The cap closes the top of a drone motor's rotor, ties its magnet ring to the shaft and seats the propeller, at up to 33,000 rpm and 0.2 N m, while letting cooling air reach the windings. With z = 0 at the underside of the motor's foot, it presses on a 5.03 mm shaft seat and rests on a 7.5 mm shoulder at z = 13.7; a steel ring, 26 mm inside and 28.4 mm outside, is bonded to it with its top at z = 13.2, and holds 14 evenly spaced magnets, 3.6 mm wide, from z = 5 to 12. The propeller's 13.4 mm hub sits at z = 17.2 under a nut pulling 1 to 3 kN and must not slip, and the coils rise to z = 13.2 within a 20 mm circle. Yearly need: 2,400.

Roundness matters most at this speed, so the bore, the ring's spigot and the propeller seat are turned from 7075-T6 bar. The windows and fingers are then milled.

The spigot is 25.97 mm across, which leaves a 0.015 mm glue line in the ring, and laps 3.2 mm into it. Its lowest 2 mm is slotted into 14 fingers. The slots are 3.66 mm wide, so they space the magnets and take their drive as well as the glue does.

Three spokes, 4 mm wide, leave three large windows for air. The peak torque puts only about 10 N on each spoke where it meets the hub. The underside at z = 13.7 clears the coils by 0.5 mm.

The hub is 13 mm across and gives the propeller about 80 mm² of seat, or 13 to 38 MPa from the nut, where polycarbonate yields at about 60 MPa. Friction at 0.2 would already hold nearly 1 N m at the lowest pull. Twelve grooves, 0.25 mm deep, bite into the propeller as well.

CAD program (CadQuery, mm):

```python
"""Bell cap. The ring is bonded on its spigot and fingers; the magnets, bonded in the ring, drive the fingers."""

import math
import cadquery as cq

MOUTH = 0.3
LEAD_IN = 0.2
Z_CORE = 5
SHEET_T = 0.35
SHEETS = 20
POLES = 14
CORE_H = SHEET_T * SHEETS
MAGNET_W = 3.6
GLUE_LINE = 0.015
BELL_D, RING_BORE, RING_TOP = 28.4, 26, 13.2  # the ring's wall carries half a magnet's flux at under 1.7 T
FINGER_L = 2
MAGNET_PLAY = 0.06
CAP_UNDER, CAP_RIM, CAP_CROWN, CAP_ROUND, CAP_INSIDE_D, CAP_HUB_D, Z_SEAT = 13.7, 14.8, 15.4, 1, 24.2, 13, 17.2
SPOKES, SPOKE_W, VENT_IN, VENT_OUT, VENT_R = 3, 4, 6.6, 11.9, 1.7
SERRATIONS, SERRATION_DEEP, FLUTE_AT = 12, 0.25, 7.6
SHAFT_D = 5


def polar(r, angle):
    return r * math.cos(math.radians(angle)), r * math.sin(math.radians(angle))


def cap_vents():
    spokes = (
        cq.Workplane("XY")
        .polarArray(VENT_OUT, 0, 360, SPOKES)
        .rect(2 * VENT_OUT - VENT_IN, SPOKE_W)
        .extrude(Z_SEAT)
    )
    flutes = (
        cq.Workplane("XY")
        .pushPoints([polar(FLUTE_AT, 360 / SERRATIONS * k) for k in range(SERRATIONS) if k % (SERRATIONS // SPOKES)])
        .circle(VENT_R)  # the hub's flutes
        .extrude(Z_SEAT)
    )
    return (
        cq.Workplane("XY")
        .circle(VENT_OUT)
        .circle(VENT_IN)
        .extrude(Z_SEAT)
        .cut(spokes)
        .edges("|Z")
        .fillet(VENT_R)
        .union(flutes)
    )


bore, spigot, rim, hub, inside, low, c = SHAFT_D / 2, RING_BORE / 2 - GLUE_LINE, BELL_D / 2, CAP_HUB_D / 2, CAP_INSIDE_D / 2, Z_CORE + CORE_H - FINGER_L, LEAD_IN
groove = cq.Workplane("YZ", origin=(0, 0, Z_SEAT)).polygon(4, 2 * SERRATION_DEEP).extrude(hub + 1)
magnets = (
    cq.Workplane("XY", origin=(0, 0, low))
    .polarArray(spigot, 0, 360, POLES)
    .rect(MAGNET_W, MAGNET_W + MAGNET_PLAY)
    .extrude(FINGER_L)
)

cap = (
    cq.Workplane("XZ")
    .moveTo(bore, Z_SEAT)
    .lineTo(bore, CAP_UNDER + c)
    .lineTo(bore + c, CAP_UNDER)
    .lineTo(inside, CAP_UNDER)
    .lineTo(inside, low)
    .lineTo(spigot - MOUTH, low)
    .lineTo(spigot, low + MOUTH)
    .lineTo(spigot, RING_TOP)
    .lineTo(rim, RING_TOP)
    .lineTo(rim, CAP_RIM - CAP_ROUND)
    .tangentArcPoint((rim - CAP_ROUND, CAP_RIM), relative=False)
    .lineTo(inside, CAP_RIM)
    .lineTo(hub, CAP_CROWN)
    .lineTo(hub, Z_SEAT)
    .close()
    .revolve(360, (0, 0, 0), (0, 1, 0))
    .cut(cap_vents())
)
for k in range(SERRATIONS):
    cap = cap.cut(groove.rotate((0, 0, 0), (0, 0, 1), 360 / SERRATIONS * k))

result = cap.cut(magnets)
```
